Design the arm that hangs a right-hand wheel below a mower's axle tube, the same at front and rear: 60,000 a year. Distances are from the mower's centre line. The 25 mm tube ends at 116 mm and has M5 threads facing rearward at 90 and 104 mm. The fixed wheel shaft, 13.98 mm across, lies 40 mm below it, runs from 104 mm out to a shoulder at 122 mm, and has a flat underneath, 6 mm from its axis. The wheel begins at 126 mm. At the front, a damper's M4 sleeve ends at 112 mm, 16.8 mm behind and 17.1 mm above the tube's axis, and a rubber sleeve, 29 mm outside, must be squeezed on the tube between 76 and 80 mm. The wheel loads the arm with 141 N at 192 mm, and 102 N of driving thrust at ground level, 128 mm below the tube. It works in wet grass.

Two bores, a lug and a hollow leg in one piece suit die casting in A380. The arm is powder coated against wet grass, then the bores are milled and the set-screw holes tapped.

The tube goes 40 mm into the arm, the last 35 mm in a 25.1 mm bore that ends at a shoulder. Thrust twists the arm on it with 102 × 0.128 = 13 N m. Two M5 screws through a flat pad take this at the tube's surface: 13 / 0.0125 / 2 = 520 N each.

The shaft has an 18 mm long bore, and two M5 set screws from below press on its flat. The leg is hollow toward the centre line, with side walls of 3 to 4 mm, so the casting has no thick lump between the bores.

The damper's lug is cast on and simply stays unused at the rear, which saves a second die. A 28.4 mm counterbore, 4 mm deep, squeezes the rubber sleeve as the arm slides on.

CAD program (CadQuery, mm):

```python
"""Axle arm right."""

import math
import cadquery as cq

FRONT_Y = -225
WHEEL_R = 88
ARM_DROP = 40
TUBE_Z = WHEEL_R + ARM_DROP
TUBE_D = 25
TUBE_HALF = 116
SHAFT_SEAT = 14
ARM_X = (76, 84, 104, 122)  # sleeve, web, shaft boss, outer face
STRUT_X, STRUT_LEAN = 97, 20
ARM_PAD, ARM_SCREW_X, SET_SCREW_X = 19, (STRUT_X - 7, STRUT_X + 7), (109, 117)
BOOT_SEAT = (28.4, 4)
TOWER_AT = (STRUT_X, -226, 194)
DAMPER_EYE = -52
STRUT_LUG_X = 112
SIDES = (1, -1)


def tan(degrees):
    return math.tan(math.radians(degrees))


def outline(w, h, low, high, x, y, z):
    """A rectangle about (x, y), its lower corners rounded by low and its upper ones by high."""
    a, b = w / 2, h / 2
    corners = [
        ((a - low, -b), (a, low - b)),
        ((a, b - high), (a - high, b)),
        ((high - a, b), (-a, b - high)),
        ((-a, low - b), (low - a, -b)),
    ]
    path = cq.Workplane("XY", origin=(x, y, z)).moveTo(low - a, -b)
    for start, end in corners:
        path = path.lineTo(*start)
        if start != end:
            path = path.tangentArcPoint(end, relative=False)
    return path.close().val()


def slab(w, h, z0, z1, draft=1, low=0, high=0, x=0, y=0, inset=0):
    """The outline at z0, drawn to z1 with draft."""
    wires = []
    for z, i in ((z0, inset), (z1, inset + abs(z1 - z0) * tan(draft))):
        wires.append(outline(w - 2 * i, h - 2 * i, low - i if low else 0, high - i if high else 0, x, y, z))
    return cq.Workplane(obj=cq.Solid.makeLoft(wires, True))


def boss(x, y, z0, z1, d, draft=1):
    """A round boss or core pin, d across at z0, with draft toward z1."""
    h = abs(z1 - z0)
    way = cq.Vector(0, 0, math.copysign(1, z1 - z0))
    return cq.Workplane(obj=cq.Solid.makeCone(d / 2, d / 2 - h * tan(draft), h, cq.Vector(x, y, z0), way))


def rod(x, y, z0, z1, d):
    return cq.Workplane("XY", origin=(x, y, z0)).circle(d / 2).extrude(z1 - z0)


def axle_arm_casting():
    """The left arm, about the tube's axis: x to the rear, y up, z outward from the mower's centre line. The right arm is its mirror image, with x to the front."""
    sleeve, web, hub, face = ARM_X

    # the sleeve's blend into the leg
    blend = (
        cq.Workplane("YZ")
        .moveTo(-80, web)
        .lineTo(-24, web)
        .tangentArcPoint((-14, sleeve - 2), relative=False)
        .lineTo(-80, sleeve - 2)
        .close()
        .extrude(20, both=True)
    )
    leg = slab(34, ARM_DROP + 12, face, sleeve + 2, 1, low=16, y=-ARM_DROP / 2 - 10).cut(blend)

    sleeve_boss = boss(0, 0, face, sleeve, 35, 1)
    arm = (
        sleeve_boss.union(leg)
        .union(slab(2 * ARM_PAD + 1.4, 15, face, sleeve + 7, 0.6, 2, 2))
        # the raised pad on the sleeve
        .union(slab(7, 9, face, sleeve + 13, 0.6, 2, 2, y=14.4).rotate((0, 0, 0), (0, 0, 1), 30))
    )

    # the lug of the strut's lower eye
    lean = math.radians(STRUT_LEAN)
    eye_x = TOWER_AT[1] - DAMPER_EYE * math.sin(lean) - FRONT_Y
    eye_y = TOWER_AT[2] + DAMPER_EYE * math.cos(lean) - TUBE_Z
    reach, angle = math.hypot(eye_x, eye_y), math.degrees(math.atan2(eye_y, eye_x))
    rib = slab(0.35 * reach, 6, face, STRUT_LUG_X + 1, 1.5, x=0.775 * reach).rotate((0, 0, 0), (0, 0, 1), angle)
    arm = (
        arm.union(boss(eye_x, eye_y, face, STRUT_LUG_X, 10, 1.5))
        .union(rib)
        .cut(boss(eye_x, eye_y, STRUT_LUG_X - 1, face + 1, 5.2, 2))
    )

    # coring
    arm = arm.cut(
        slab(27, ARM_DROP - 1, sleeve + 1, hub, 1.5, 12, 1, y=-ARM_DROP / 2 - 13, inset=-0.15).cut(sleeve_boss)
    )
    arm = arm.cut(
        slab(26, 13, face + 1, hub + 3.5, 2, 1.5, 1.5, y=-20.5).cut(boss(0, 0, face + 2, hub, 32, -1.5))
    )
    for s in SIDES:
        arm = arm.cut(slab(3.4, 12, face + 1, face - 9, 2, 1.2, 1.2, x=s * 12.4, y=-ARM_DROP + 4))
    c = 10.9 * math.sqrt(0.5)
    for i in SIDES:
        for j in SIDES:
            arm = arm.cut(boss(i * c, j * c - ARM_DROP, hub - 1, hub + 9, 3.8, 2.5))
    arm = arm.cut(boss(0, 0, sleeve - 1, TUBE_HALF + 1.5, TUBE_D - 0.5, 1)).cut(
        boss(0, 0, face + 1, TUBE_HALF, 20, 2)
    )

    # the boot's seat, and lead-ins for tube and shaft
    d, depth = BOOT_SEAT
    seat = (
        cq.Workplane("XZ")
        .polyline(
            [
                (0, sleeve - 1),
                (d / 2 + 0.25, sleeve - 1),
                (d / 2, sleeve + depth),
                (TUBE_D / 2 + 0.8, sleeve + depth),
                (TUBE_D / 2 - 0.7, sleeve + depth + 1.5),
                (0, sleeve + depth + 1.5),
            ]
        )
        .close()
        .revolve(360, (0, 0), (0, 1))
    )
    return arm.cut(seat).cut(boss(0, -ARM_DROP, face + 0.2, face - 1.4, SHAFT_SEAT + 1.8, 45))


def make_axle_arm_left():
    sleeve, web, hub, face = ARM_X
    pad = cq.Workplane("XY").box(6, 20, face + 1 - sleeve, centered=(False, True, False)).translate((ARM_PAD, 0, sleeve))
    # clearance holes for the tube's screws, and the M5 holes of the shaft's set screws
    tube_screws = (
        cq.Workplane("YZ", origin=(ARM_PAD + 1, 0, 0))
        .pushPoints([(0, z) for z in ARM_SCREW_X])
        .circle(5.5 / 2)
        .extrude(-10)
    )
    set_screws = (
        cq.Workplane("XZ", origin=(0, -ARM_DROP - 17, 0))
        .pushPoints([(0, z) for z in SET_SCREW_X])
        .circle(5 / 2)
        .extrude(-12)
    )
    return (
        axle_arm_casting()
        .cut(rod(0, 0, sleeve - 1, TUBE_HALF, TUBE_D + 0.1))
        .cut(rod(0, -ARM_DROP, hub - 1, face + 1, SHAFT_SEAT))
        .cut(pad)
        .cut(tube_screws)
        .cut(set_screws)
    )


result = make_axle_arm_left().mirror("YZ")
```
